I need a knife that cuts polyester strap, up to 16 mm wide and 0.8 mm thick, which shears at about 200 MPa. An air cylinder drives it forward 15 mm with 480 N. It lies on a holder 26 mm wide with two M4 threads, 16 mm apart and 8 mm from the rear end; measure everything from that end. At rest the edge must stay behind 44.7 mm, the face that the strap slides past. At full stroke all of it must pass 51.05 mm, where a backing foot begins. On the way it runs through a guide slot 3.3 mm high and 27 mm wide between its rounded ends, then into a 4.1 mm slot in the foot. 24 a year, plus spares.

A square edge would have to cut 16 x 0.8 mm at once, about 2,560 N, and the cylinder has 480. So the edge is slanted by 6 mm over the width. Only a wedge of about 1.4 mm² is then being cut at any moment, which needs some 280 N.

The slant has to fit the stroke. The long corner is at 44 mm, 0.7 mm behind the strap's face at rest. The short one is at 38 mm and ends at 53 mm, 2 mm inside the foot.

The blade is O1 tool steel, milled, hardened and ground. It is 26 mm wide and 3.04 mm thick, so the 3.3 mm slot keeps it straight. A single 25 degree bevel leaves the edge on the flat side that lies on the holder. Two 4.5 mm holes take the M4 screws, so a dull blade is changed by itself.

CAD program (FreeCAD, mm):

```python
"""Blade. The slanted edge drives the strap into the slot of the foot, and shears it there."""

from math import cos, radians, sin

import FreeCAD as App
import Part
from FreeCAD import Vector

T3 = 3.04
CLEAR = {4: 4.5, 5: 5.5, 6: 6.6, 8: 9, 10: 11, 12: 13.5, 16: 17.5, 20: 22}


def pair(dx, dy, x=0, y=0):
    """Two points, dx and dy apart, about (x, y)."""
    return [(x - dx / 2, y - dy / 2), (x + dx / 2, y + dy / 2)]


HOLDER = (26, 16, 14)
BLADE_L = 44
BLADE_SLANT = 6
BLADE_BEVEL = 25
BLADE_HOLES = pair(16, 0, 0, 8)
Z = Vector(0, 0, 1)

BLADE_EDGE = [(HOLDER[0] / 2, BLADE_L - BLADE_SLANT), (-HOLDER[0] / 2, BLADE_L)]

a, b = Vector(*BLADE_EDGE[0], 0), Vector(*BLADE_EDGE[1], 0)
run = (b - a).normalize()

# The plate starts overlong; the bevel cuts it to length along the slanted edge
blade = Part.makeBox(HOLDER[0], BLADE_L + BLADE_SLANT, T3, Vector(-HOLDER[0] / 2, 0, 0))
normal = Z * cos(radians(BLADE_BEVEL)) + run.cross(Z) * sin(radians(BLADE_BEVEL))
waste = Part.makeBox(200, 200, 100, Vector(-100, -100, 0))
waste.Placement = App.Placement(a, App.Rotation(Z, normal))
blade = blade.cut(waste)

for x, y in BLADE_HOLES:
    blade = blade.cut(Part.makeCylinder(CLEAR[4] / 2, T3 + 2, Vector(x, y, -1)))

result = blade
Part.show(result)
```
